This link joins a robot's shoulder and elbow axes, parallel and 614 mm apart; 300 a year. Outward from the robot's mid-plane, the shoulder reducer's Ø128 output face lies at 92 mm (six M12 on Ø96, in threes 36° apart about the link's line; 8 mm dowel at radius 32, 18° rearward) and the elbow reducer's Ø96 face at 121 mm (six M10 on Ø70, 40° apart; dowel at radius 23, 20° rearward), both greased. It bears 690 N m of bending and 130 of twist, leads a Ø35 cable sleeve past both joints, holds two cable brackets (M6 pairs 24 apart, 213 out, 135 and 447 up) and two M6 elbow buffers (radius 87, 30° off the line, 107 out), and strikes shoulder buffers with up to 35 kN: Ø28, 91 out, 9 behind and 127 below the axis at 147° forward; Ø40, 81 out, 130 behind and 53 below at 82° back.

Bending and twist together call for a closed box, and the cables need a way through it, so one hollow section does both. I cast it in A356 round a sand core; iron would weigh over two and a half times as much and load the shoulder drive.

The inner and outer walls are 6 mm. The outer wall stops 102 and 480 mm from the shoulder to let the sleeve in and out. A square-cornered opening would concentrate the twist, so each one ends in an R50 arch, and the wall thickens to about 10 mm along the upper arch.

Each hub has a 3 mm recess that centres its reducer, an O-ring step and a dowel hole that only sets the angle. The screws go in from inside the hollow, on washers.

The shoulder's two stop dogs are joined by an arched rib, and a rib inside ties them to the side walls, so the 35 kN doesn't land on a thin wall. A lug at the elbow carries the two buffers, one on each end.

CAD program (CadQuery, mm):

```python
"""Lower arm. The origin is on the shoulder axis J2, in the robot's mid-plane; z runs to the elbow axis J3, outward is -x and forward is -y."""

import math
import cadquery as cq

J2_Y, J2_Z = -155, 433  # shoulder offset and height
ARM_L = 614  # J2 to J3
J2_RANGE = (-80, 145)
OVERRUN = 2
DRAFT = 1  # degrees at least, on all castings
STOCK = 3  # on cast faces that are machined
LEAD = 0.8  # lead-in of seats
PITCH = {3: 0.5, 4: 0.7, 5: 0.8, 6: 1, 8: 1.25, 10: 1.5, 12: 1.75}
CLEAR = {3: 3.4, 4: 4.5, 5: 5.5, 6: 6.6, 8: 9, 10: 11, 12: 13.5, 16: 18}
WASHER = {4: (4.3, 9, 0.8), 5: (5.3, 10, 1), 6: (6.4, 12, 1.6), 10: (10.5, 20, 2), 12: (13, 24, 2.5)}  # ISO 7089
CORD = 2
NOTCH_W, NOTCH_L, NOTCH_DEPTH = 3, 16, 1.5  # zero notches: at home J2's is in line with a pointer on the shoulder housing, and J3's with a notch in the elbow
CYCLOID_2 = dict(hub=128, hub_pcd=96, hub_screw=12, seal=34, posts=(90, 270), step=36, dowel=(32, 72))  # size 40E
CYCLOID_3 = dict(hub=96, hub_pcd=70, hub_screw=10, seal=26, posts=(90, 270), step=40, dowel=(23, 70))  # size 20E
HUB_RECESS = 3  # a carrier sits so deep in its link
DOWEL_D, DOWEL_L = 8, 16  # clocks each carrier
LUG_END = 15.75
SHELF_Z = 340
BUFFER_Y = -96
BUFFER_Z = 306
BUFFER_SIZE = (28, 10)
CRUSH_L = 35
PLUNGER_HEAD = 5
BACK_BUFFER_X = -81
BACK_BUFFER_Y = -25
BACK_BUFFER = (40, 40)
ARM_R2, ARM_R3, ARM_WAIST_R, ARM_WALL, ARM_PARTING = 95, 70, 2000, 6, -130
ARM_OUTER = [(-133, -100), (-206, 100), (-206, 495), (-156, 690)]  # (x, z) of the outer side
ARM_INNER = [(-121, 690), (-121, 470), (-105, 110), (-109, -100)]
ARM_OPENINGS = (102, 480)  # the outer wall lies between these
ARM_ARCH_R, ARM_ARCH_T = 50, 10  # it ends in an arch at each, and thickens along the upper one
ARM_HUB2, ARM_HUB2_R, ARM_SEAT2 = -89, 93, -108
ARM_HUB3, ARM_HUB3_R, ARM_SEAT3 = -118, 60, -134
ARM_DOG_R, ARM_DOG = 123, 26  # an arched rib: its front end is the front dog, and its rear end backs the rear dog
ARM_TIE_X, ARM_TIE_Z, ARM_TIE_W = -136, 120, 28  # a rib inside ties both dogs to the side walls
ARM_EARTH_Z, ARM_EARTH_FLAT = 68, (34, 20)  # in the J2 hub
STOP_R, STOP_ANGLE, STOP_W, STOP_TOP = 87, 30, 20, -96  # J3 stop: a lug with a solid buffer on each end
STOP_X = -107
STOP_STUD = 6
STOP_STUD_L = 12
PAD_X, PAD_Z, PAD_SIZE, PAD_HOLES = -213, (135, 447), (52, 48), 24  # harness brackets
PAD_POCKET, PAD_POCKET_Y = (12, 36, 5), 14  # each pad is cored from inside, on both sides of its threads
X, Y, Z = cq.Vector(1, 0, 0), cq.Vector(0, 1, 0), cq.Vector(0, 0, 1)
PARTING = cq.Plane((ARM_PARTING, 0, 0), Y, X)


def facing(origin, normal, across=Y):
    """A plane that looks along normal."""
    return cq.Plane(origin, across, normal)


def polar(r, angle):
    return r * math.cos(math.radians(angle)), r * math.sin(math.radians(angle))


def outline(points):
    """A closed outline; a third number rounds that corner."""
    area = sum(a[0] * b[1] - a[1] * b[0] for a, b in zip(points, points[1:] + points[:1]))
    corners = [p[:2] for p in (points if area > 0 else points[::-1])]
    shape = cq.Sketch().polygon([*corners, corners[0]])
    for p in points:
        if len(p) > 2:
            shape = shape.vertices(cq.selectors.NearestToPointSelector((p[0], p[1], 0))).fillet(p[2]).reset()
    return shape


def rounded(w, h, r):
    return cq.Sketch().rect(w, h).vertices().fillet(r).reset()


def sector(r, w, within):
    """What an outline takes of a ring, w wide on the radius r, with rounded corners."""
    ring = cq.Sketch().circle(r + w / 2).circle(r - w / 2, mode="s")
    return ring.polygon([*within, within[0]], mode="i").vertices().fillet(2).reset()


def drafted(shape, height):
    """An outline on the parting plane, drawn out inward with the castings' draft."""
    return cq.Workplane(PARTING).placeSketch(shape).extrude(height, taper=DRAFT)


def drafted_outward(shape, height):
    return drafted(shape, height).mirror("YZ", (ARM_PARTING, 0, 0))


def across_arm(points, half):
    """An (x, z) outline, drawn out to both sides of the mid-plane."""
    return cq.Workplane("XZ", origin=(0, half, 0)).placeSketch(outline(points)).extrude(2 * half)


MIDDLE = [(0, 0)]


def bored(face, points, side):
    """Tools for equal holes in a face, from the (radius, height) corners of their side."""
    tool = cq.Workplane("XZ").polyline([(0, side[0][1]), *side]).close().revolve(360, (0, 0, 0), (0, 1, 0)).val()
    return cq.Compound.makeCompound([tool.moved(face.location * cq.Location((u, v, 0))) for u, v in points])


def tapped(face, points, d, depth, pitch=None, sink=()):
    pitch = pitch or PITCH[d]
    core, deep = round(d - pitch + 0.001, 1), depth + math.ceil(2 * pitch + 0.5)
    return bored(face, points, [*sink, (d / 2, 0), (d / 2, -depth), (core / 2, -depth), (core / 2, -deep), (0, -deep - 0.18 * core)])


def zero_notch(at, normal, along):
    """A short milled slot in the surface at this point."""
    face = facing(cq.Vector(at) - normal * NOTCH_DEPTH, normal, along)
    return cq.Workplane(face).slot2D(NOTCH_L, NOTCH_W).extrude(NOTCH_DEPTH + 1)


def hub_points(unit):
    return [polar(unit["hub_pcd"] / 2, post + k * unit["step"]) for post in unit["posts"] for k in (-1, 0, 1)]


def carrier_seat(hub, z, unit):
    """Recess, O-ring step and dowel hole for a cycloidal reducer's carrier."""
    face = facing((hub - HUB_RECESS, 0, z), X)
    r, ring, dowel = unit["hub"] / 2, unit["seal"] / 2 + 1.3 * CORD, DOWEL_L / 2 + 1.5
    return [
        bored(facing((hub, 0, z), X), MIDDLE, [(r + LEAD, 0), (r, -LEAD), (r, -HUB_RECESS), (0, -HUB_RECESS)]),
        bored(face, MIDDLE, [(ring, 0), (ring, -0.75 * CORD), (0, -0.75 * CORD)]),
        bored(face, [polar(*unit["dowel"])], [(DOWEL_D / 2, 0), (DOWEL_D / 2, -dowel), (0, -dowel - 0.18 * DOWEL_D)])]


def hub_holes(seat, z, unit, wall):
    """For the carrier's screws, which stand on washers, and for the grease vent in their middle."""
    face = facing((seat, 0, z), -X)
    r, sink = CLEAR[unit["hub_screw"]] / 2, WASHER[unit["hub_screw"]][1] / 2 + 1
    drill_point = 0.0
    return [
        bored(face, hub_points(unit), [(sink, STOCK), (sink, 0), (r, 0), (r, -wall), (0, -wall - drill_point)]),
        tapped(face, MIDDLE, 10, wall - HUB_RECESS - 0.75 * CORD, pitch=1, sink=[(8, STOCK), (8, 0)])]  # for a taper plug M10 x 1


def stop_face(way):
    """One end of the J3 stop's lug, which leans with its draft, at the buffer's axis."""
    angle, lean = way * STOP_ANGLE - 90, math.radians(DRAFT)
    out, along = cq.Vector(0, *polar(1, angle)), cq.Vector(0, *polar(way, angle + 90))
    origin = cq.Vector(STOP_X, 0, ARM_L) + out * STOP_R - along * ((STOP_X - ARM_PARTING) * math.tan(lean))
    return cq.Plane(origin, out, along * math.cos(lean) + X * math.sin(lean))


FRONT_DOG = cq.Location((0, 0, 0), (0, 0, 1), -OVERRUN - J2_RANGE[1]) * cq.Location((BUFFER_Y - CRUSH_L - PLUNGER_HEAD - BUFFER_SIZE[1] - J2_Y, BUFFER_Z - J2_Z, 0))  # its face, flat on the front buffer
BACK_DOG_W, BACK_DOG_X = BACK_BUFFER[0] + 2, BACK_BUFFER_X + BACK_BUFFER[0] / 2
BACK_DOG = cq.Location((0, 0, 0), (0, 0, 1), OVERRUN - J2_RANGE[0]) * cq.Location((BACK_BUFFER_Y - J2_Y, SHELF_Z + BACK_BUFFER[1] + BACK_BUFFER[0] / 2 - J2_Z, 0))  # its middle, flat on the rear buffer
PAD_FACES = [facing((PAD_X, 0, z), -X) for z in PAD_Z]
PAD_POINTS = [(0, -PAD_HOLES / 2), (0, PAD_HOLES / 2)]
ARM_CUTS = [
    cq.Workplane(facing((ARM_HUB2, 0, 0), X)).circle(ARM_HUB2_R + 3).extrude(STOCK + 1),
    cq.Workplane(facing((ARM_HUB3, 0, ARM_L), X)).circle(ARM_HUB3_R + 5).extrude(STOCK + 1),
    *carrier_seat(ARM_HUB2, 0, CYCLOID_2), *carrier_seat(ARM_HUB3, ARM_L, CYCLOID_3),
    *[cq.Workplane(face).rect(PAD_SIZE[0] + 10, PAD_SIZE[1] + 10).extrude(STOCK) for face in PAD_FACES],
    cq.Workplane(facing((ARM_SEAT2, LUG_END / 2, ARM_EARTH_Z), -X)).placeSketch(rounded(*ARM_EARTH_FLAT, 5)).extrude(STOCK),  # earth flat
    zero_notch((ARM_HUB2, 0, ARM_DOG_R - ARM_DOG / 2), X, Z),  # over the pointer
    zero_notch((STOP_TOP, 0, ARM_L - STOP_R - STOP_W / 4), X, Z),
    *hub_holes(ARM_SEAT2, 0, CYCLOID_2, ARM_HUB2 - ARM_SEAT2), *hub_holes(ARM_SEAT3, ARM_L, CYCLOID_3, ARM_HUB3 - ARM_SEAT3),
    tapped(facing((ARM_SEAT2, 0, ARM_EARTH_Z), -X), MIDDLE, 5, 10.5),  # earth thread
    *[tapped(face, PAD_POINTS, 6, 11) for face in PAD_FACES]]
STOP_THREADS = [tapped(stop_face(way), MIDDLE, STOP_STUD, STOP_STUD_L + 2) for way in (-1, 1)]


def arm_side(inset=0):
    """The arm from the side: two hubs, and a waisted arc that touches both."""
    a, b = ARM_R2 + ARM_WAIST_R, ARM_R3 + ARM_WAIST_R
    z = (a * a - b * b + ARM_L ** 2) / (2 * ARM_L)
    y = math.sqrt(a * a - z * z)
    k2, k3 = (ARM_R2 - inset) / a, (ARM_R3 - inset) / b
    low, high = (y * k2, z * k2), (y * k3, ARM_L + (z - ARM_L) * k3)
    waist = y - ARM_WAIST_R - inset
    side = (
        cq.Workplane("XY")
        .moveTo(*low)
        .threePointArc((waist, z), high)
        .threePointArc((0, ARM_L + ARM_R3 - inset), (-high[0], high[1]))
        .threePointArc((-waist, z), (-low[0], low[1]))
        .threePointArc((0, inset - ARM_R2), low)
        .close()
    )
    return cq.Sketch().face(side.val())


def rim(arm, way):
    """The edges around the beam's inner (1) or outer (-1) side."""
    broad = [f for f in arm.faces().vals() if abs(f.normalAt().x) > 0.5]
    return arm.edges().filter(
        lambda e: way * (e.Center().x - ARM_PARTING) > 1
        and sum(any(e.isSame(other) for other in f.Edges()) for f in broad) == 1
    )


def arm_blank():
    """A box beam between two cups, parted along its length."""
    boss = lambda shape, top: drafted(shape, top - ARM_PARTING)
    elbow = cq.Location((0, ARM_L, 0))
    arm = drafted_outward(arm_side(), 90).union(drafted(arm_side(), 40))
    front = [ARM_OUTER[0], (*ARM_OUTER[1], 120), (*ARM_OUTER[2], 120), ARM_OUTER[3], ARM_INNER[0], (*ARM_INNER[1], 600), (*ARM_INNER[2], 300), ARM_INNER[3]]
    arm = arm.intersect(across_arm(front, 2 * ARM_R2))
    arm = rim(arm, 1).fillet(8)
    arm = rim(arm, -1).fillet(4)
    arm = arm.union(boss(cq.Sketch().circle(ARM_HUB2_R + 0.5), ARM_HUB2 + STOCK))
    arm = arm.union(boss(cq.Sketch().circle(ARM_HUB3_R).moved(elbow), ARM_HUB3 + STOCK))
    dog_ends = [(FRONT_DOG * cq.Location((0, way * ARM_DOG_R, 0))).toTuple()[0][:2] for way in (1, -1)]
    dog_ends.append(tuple(2 * c for c in BACK_DOG.toTuple()[0][:2]))
    arm = arm.union(boss(sector(ARM_DOG_R, ARM_DOG + 1, dog_ends), ARM_HUB2))
    arm = arm.union(boss(rounded(BACK_DOG_W, BACK_DOG_W, 4).moved(BACK_DOG), BACK_DOG_X))
    lug_ends = [(0, 0), *(polar(2 * STOP_R, -90 + way * STOP_ANGLE) for way in (-1, 1))]
    arm = arm.union(boss(sector(STOP_R, STOP_W + 1, lug_ends).moved(elbow), STOP_TOP))  # backs the J3 buffers
    for z in PAD_Z:
        pad = rounded(PAD_SIZE[0] + 2, PAD_SIZE[1] + 2, 7).moved(cq.Location((0, z, 0)))
        arm = arm.union(drafted_outward(pad, ARM_PARTING - PAD_X + 2))
    return arm


def arm_core():
    """The harness's way through the beam, open to the outside at both hubs."""
    outer, floor2, floor3 = ARM_OUTER[1][0] + ARM_WALL, ARM_SEAT2 - 2, ARM_SEAT3 - 2
    low, high = ARM_OPENINGS
    openings = (
        arm_side(ARM_WALL + 1)
        .polygon([(-ARM_R2, low), (ARM_R2, low), (ARM_R2, high), (-ARM_R2, high), (-ARM_R2, low)], mode="s")
        .vertices(cq.selectors.BoxSelector((-ARM_R2, low - 1, -1), (ARM_R2, high + 1, 1)))
        .fillet(ARM_ARCH_R)
        .reset()
    )

    # the outer wall, its edges rounded for the harness
    inside = [(ARM_OUTER[0][0] + ARM_WALL, ARM_OUTER[0][1]), (outer, ARM_OUTER[1][1], 120), (outer, high, 120), (ARM_OUTER[3][0] + ARM_ARCH_T, ARM_OUTER[3][1])]
    wall = across_arm([(-260, -100), *inside, (-260, 690)], ARM_R2 + 10)
    wall = wall.cut(cq.Workplane("YZ", origin=(-250, 0, 0)).placeSketch(openings).extrude(150))

    def at_opening(e):
        c = e.Center()
        beside = -ARM_R2 < c.z < low + 1 or high - 1 < c.z < ARM_L + ARM_R3
        return beside and abs(c.y) < ARM_R2 and e.BoundingBox().xmin > outer - 1

    wall = wall.edges().filter(at_opening).fillet(3)

    pocket = (
        cq.Workplane("YZ", origin=(PAD_X + ARM_WALL, 0, 0))
        .placeSketch(rounded(*PAD_POCKET))
        .extrude(outer - PAD_X)
        .faces("<X")
        .edges()
        .fillet(3)
    )

    room = cq.Workplane("YZ", origin=(-250, 0, 0)).placeSketch(arm_side(ARM_WALL + 1)).extrude(150)
    room = room.intersect(across_arm([(-250, -110), (-250, 700), (floor3, 700), (floor3, 525, 40),
                                      (ARM_INNER[1][0] - ARM_WALL, 470, 60), (ARM_INNER[2][0] - ARM_WALL, 110, 60), (floor2, 70, 60), (floor2, -110)], 2 * ARM_R2))
    room = room.cut(wall)
    for z in PAD_Z:
        for way in (-1, 1):
            room = room.union(pocket.translate((0, way * PAD_POCKET_Y, z)))
    tie = [(ARM_HUB2, -ARM_R2), (floor2 - 8, -ARM_R2), (ARM_TIE_X, 0, 60), (ARM_TIE_X, ARM_R2), (ARM_HUB2, ARM_R2)]
    return room.cut(cq.Workplane("XY", origin=(0, 0, ARM_TIE_Z - ARM_TIE_W / 2)).placeSketch(outline(tie)).extrude(ARM_TIE_W))


arm = arm_blank().cut(arm_core())
for tool in ARM_CUTS + STOP_THREADS:
    arm = arm.cut(tool)

result = arm
```
